A small solenoid opens and shuts the pilot air of a valve by lifting a rubber pad off a seat. Design that seat.

Datum is the floor of the chamber that it stands in. The aluminium cover has a bore of 3.97 mm there, 4 mm deep, with a 3.8 mm supply well beyond. Supply air at up to 10 bar comes from below.

The pad is 3 mm across and flush in the end of a steel armature. When shut, that end stands 1.35 mm above the floor, and the seat should sink 0.15 mm into the rubber. The armature has a 10.4 mm collar at the same height, which must touch nothing. Its spring presses with 2.1 N, and I want at least 1.5 times the lifting force of the air. The seat must stay put without glue in the air path. We need 3,000 a year.

Crest height and crest diameter decide whether this valve shuts. The height is 1.35 + 0.15 = 1.5 mm above the floor. A flange of 5.5 mm sets it, because the seat is pressed in until the flange lands. The flange is 0.75 mm thick and clears the collar by 0.6 mm.

The orifice is 1 mm and the crest 1.3 mm across. Air at 10 bar lifts the pad with 1.33 mm² x 1.0 MPa = 1.3 N, so the spring has 1.6 times that. With a 1.5 mm orifice and the same rim the air would push with 2.5 N, and the spring could not keep the valve shut.

I turn it from stainless 303, with orifice, crest and 45 degree cone in one chucking so that the thin rim is even. Only the last 2 mm are drilled at 1 mm; behind that the bore is 2 mm.

The 4 mm shank is a 0.03 mm press fit, against 13 N of air from below.

The part in OpenSCAD (millimetres):

```openscad
// Pilot seat.

$fn = 96;

BREAK = 0.3;
CAVITY_DEPTH = 11.5;
SEAT_D = 1.3;  // 10 bar on the narrow crest is 1.3 N
SEAT_FOOT = 2.8;
SEAT_DEPTH = 10;
ORIFICE = 1;
ORIFICE_L = 2;
SEAT_FLANGE = 5.5;
SEAT_SHANK = 4;
SEAT_SHANK_L = 3.5;
SEAT_BORE = 2;
SEAT_H = CAVITY_DEPTH - SEAT_DEPTH;
SEAT_CONE = (SEAT_FOOT - SEAT_D) / 2;

module seat() {
    rotate_extrude()
        polygon([
            // shank
            [SEAT_BORE / 2, -SEAT_SHANK_L],
            [SEAT_SHANK / 2 - BREAK, -SEAT_SHANK_L],
            [SEAT_SHANK / 2, -SEAT_SHANK_L + BREAK],
            [SEAT_SHANK / 2, 0],
            // flange
            [SEAT_FLANGE / 2, 0],
            [SEAT_FLANGE / 2, SEAT_H - SEAT_CONE],
            // cone and crest
            [SEAT_FOOT / 2, SEAT_H - SEAT_CONE],
            [SEAT_D / 2, SEAT_H],
            // orifice and bore
            [ORIFICE / 2, SEAT_H],
            [ORIFICE / 2, SEAT_H - ORIFICE_L],
            [SEAT_BORE / 2, SEAT_H - ORIFICE_L],
        ]);
}

seat();
```
